Stones strike the underside of a hydraulic cylinder on a demolition arm, and its barrel needs a shield. Datum is the base pin's axis. The barrel is 130 mm in diameter and ends 785 mm along. At the base the mounting fork is 204 mm wide and leaves the cylinder's eye 2 mm of play to each side. A round cap of 72 mm covers each end of the pin, from 103 to 119 mm off the middle. Two M8 threads sit 140 mm along, 60 mm to each side, in faces 68 mm below the cylinder's axis. A second shield, on the rod, slides over this one: its inner faces are 75 mm below the axis and 109 mm to each side. With the rod right in, it ends 155 mm along. The breaker shakes everything 19 times a second. 40 a year.

The shield has to fit between barrel and sliding cover, so its thickness is nearly spoken for. I use 4 mm S355, folded into a channel. The web's inside is 68 mm from the axis, 3 mm off the barrel, and leaves another 3 mm to the outer shield. The flanges are 214 mm across outside, with 2 mm of air on each side. The M8 dome heads are 4.4 mm high, more than the gap under the web, but the outer shield stops 8 mm short of them.

Inside, the flanges stand only 1 mm off the fork on each side, and the cylinder can slide 2 mm. With that play they would rub on the fork and take the cylinder's side thrust. Flanges 1.5 mm further out would clear it, but leave only 0.5 mm to the outer shield. So I ask the arm's designer for a steel shim ring, 60 mm inside, 75 mm outside and 1.5 mm thick, on the pin at each side of the cylinder's eye. That cuts the play to 0.5 mm and keeps the flanges 0.5 mm clear of the fork. The 9 mm screw holes would let the guard sit 0.5 mm to one side, so it is centred on the barrel before its screws are tightened.

Two screws alone would let a long channel rock, so the flanges run back past the web into eyes, 52 mm in radius, with 73 mm holes that ride on the pin's caps. With the screws 140 mm further on, the guard is held at two places. The rest overhangs to 780 mm, and how it stands the shaking is to be tested.

The flanges rise 38 mm past the axis, so the barrel's sides are covered too. One laser-cut blank and two bends make it.

CAD program (CadQuery, mm):

```python
"""A4 inner guard."""

import math
import cadquery as cq

CLEAR = {3: 3.4, 5: 5.5, 6: 6.6, 8: 9, 10: 11, 12: 13.5, 16: 17.5, 20: 22, 22: 23, 27: 28}
CAP_D = 72
LUG_FORK = 102
BARREL, SPREAD = 130, 60
INNER_GUARD_T, GUARD_GAP, GUARD_BEND, GUARD_EYE = 4, 3, 8, 52
BARREL_PAD = 140  # saddles, whose threads lie beside the barrel and not in its wall

half = LUG_FORK + 5  # 1 off the fork: shim rings on the pin hold the cylinder's side play to 0.5
start, end = 115, 780
rim = 38

t = INNER_GUARD_T
web = -(BARREL / 2 + GUARD_GAP) - t
clear = web + t + GUARD_BEND + 8


def trough(bottom, half_width, r):
    """A block over the guard's full length, with its two bottom edges rounded."""
    return (
        cq.Workplane("XY", origin=(-GUARD_EYE, bottom, 0))
        .box(end + GUARD_EYE, GUARD_EYE + 5 - bottom, 2 * half_width, centered=(False, False, True))
        .edges("|X and <Y")
        .fillet(r)
    )


channel = trough(web, half, GUARD_BEND + t).cut(trough(web + t, half - t, GUARD_BEND))

# The upper edge bends gently at radius 60, then runs tangentially into the round end about the pin
angle = math.atan2(rim, start + 45) + math.acos(GUARD_EYE / math.hypot(start + 45, rim))
back = 60 * math.tan((math.pi / 2 - angle) / 2)
side = (
    cq.Workplane("XY", origin=(0, 0, -half))
    .moveTo(start, web)
    .lineTo(end, web)
    .lineTo(end, rim)
    .lineTo(start + 45 + back, rim)
    .tangentArcPoint((start + 45 - back * math.sin(angle), rim + back * math.cos(angle)), relative=False)
    .lineTo(GUARD_EYE * math.cos(angle), GUARD_EYE * math.sin(angle))
    .threePointArc((-GUARD_EYE, 0), (0, -GUARD_EYE))
    .lineTo(start, clear)
    .close()
    .moveTo(0, 0)
    .circle((CAP_D + 1) / 2)
    .extrude(2 * half)
)
for x, y, r in [(end, rim, 8), (start, clear, 4)]:
    side = side.edges(cq.selectors.NearestToPointSelector((x, y, 0))).fillet(r)

pad_holes = (
    cq.Workplane("XZ", origin=(0, web, 0))
    .pushPoints([(BARREL_PAD, -SPREAD), (BARREL_PAD, SPREAD)])
    .circle(CLEAR[8] / 2)
    .extrude(-t)
)

result = channel.intersect(side).cut(pad_holes)
```
